- Holds a photocell that looks out sideways from a lift table and sees an arriving load.
- Datum: the nearer of two M5 threads in the flat side of the table's frame tube. The second lies 35 mm further along, at the same height.
- The cell looks square away from the tube, 90 mm from the datum, on the side away from the second thread.
- Cell: M12 thread, 26 mm long behind its head, held by a nut. Its cable leaves from the back and needs 15 mm to turn.
- The frame tube is 76 mm high. A cable outlet with a 21 mm collar sits 67 mm from the datum, beyond the second thread.
- Load: the cell's 25 g, shaking while the vehicle drives, and an occasional knock.
- Produced at 80 a year.

The cell is longer than any wall it could be screwed into, so the bracket must hold it away from the tube. A strip with two opposite bends does this. One leg lies on the tube, and the other runs parallel to it with its face 44 mm out. Behind the cell's 26 mm neck, 18 mm remain for the cable.

The strip is 58 mm wide, within the tube's height, and 3.04 mm thick, so a knock does not easily turn the cell's aim. It is laser-cut and bent from mild steel.

The step lies 28 mm from the first screw, which leaves room for a key. At the other end the foot stops 20 mm past the second screw, just short of the cable outlet's collar. The cell's hole is 12.5 mm, the screw holes 5.5 mm. Tumbling breaks the edges.

The part in CadQuery (millimetres):

```python
"""Photocell bracket. The datum thread is at x = 1225, y = 0, z = 0; x runs toward the second thread, and y points away from the tube."""

import cadquery as cq
from cadquery.selectors import NearestToPointSelector

T3 = 3.04
CLEAR = {3: 3.4, 4: 4.5, 5: 5.5, 6: 6.6, 8: 9, 10: 11, 12: 13.5}  # clearance holes
PHOTOCELL_X = 1135
PHOTOCELL_OUT = 44
PHOTOCELL_SCREWS = (1225, 1260)


def folded(points, outer, inner, t, r, width):
    """Bent sheet, seen along its bends: points outline it in x and y, with the corners outer and inner round; it is width long about z = 0."""
    body = cq.Workplane("XY").polyline(points).close().extrude(width / 2, both=True)
    for corners, radius in ((outer, r + t), (inner, r)):
        a, b = [NearestToPointSelector((x, y, 0)) for x, y in corners]
        body = body.edges("|Z").edges(a + b).fillet(radius)
    return body


step = PHOTOCELL_SCREWS[0] - 28
left, right = step - T3 / 2, step + T3 / 2
start, end = PHOTOCELL_X - 24, PHOTOCELL_SCREWS[1] + 20

part = folded(
    [
        (start, PHOTOCELL_OUT),
        (right, PHOTOCELL_OUT),
        (right, T3),
        (end, T3),
        (end, 0),
        (left, 0),
        (left, PHOTOCELL_OUT - T3),
        (start, PHOTOCELL_OUT - T3),
    ],
    outer=[(right, PHOTOCELL_OUT), (left, 0)],
    inner=[(left, PHOTOCELL_OUT - T3), (right, T3)],
    t=T3,
    r=T3,
    width=58,
)

screws = (
    cq.Workplane("XZ")
    .pushPoints([(x, 0) for x in PHOTOCELL_SCREWS])
    .circle(CLEAR[5] / 2)
    .extrude(-T3)
)
photocell = (
    cq.Workplane("XZ", origin=(PHOTOCELL_X, PHOTOCELL_OUT, 0))
    .circle(12.5 / 2)
    .extrude(T3)
)

result = part.cut(screws).cut(photocell)
```
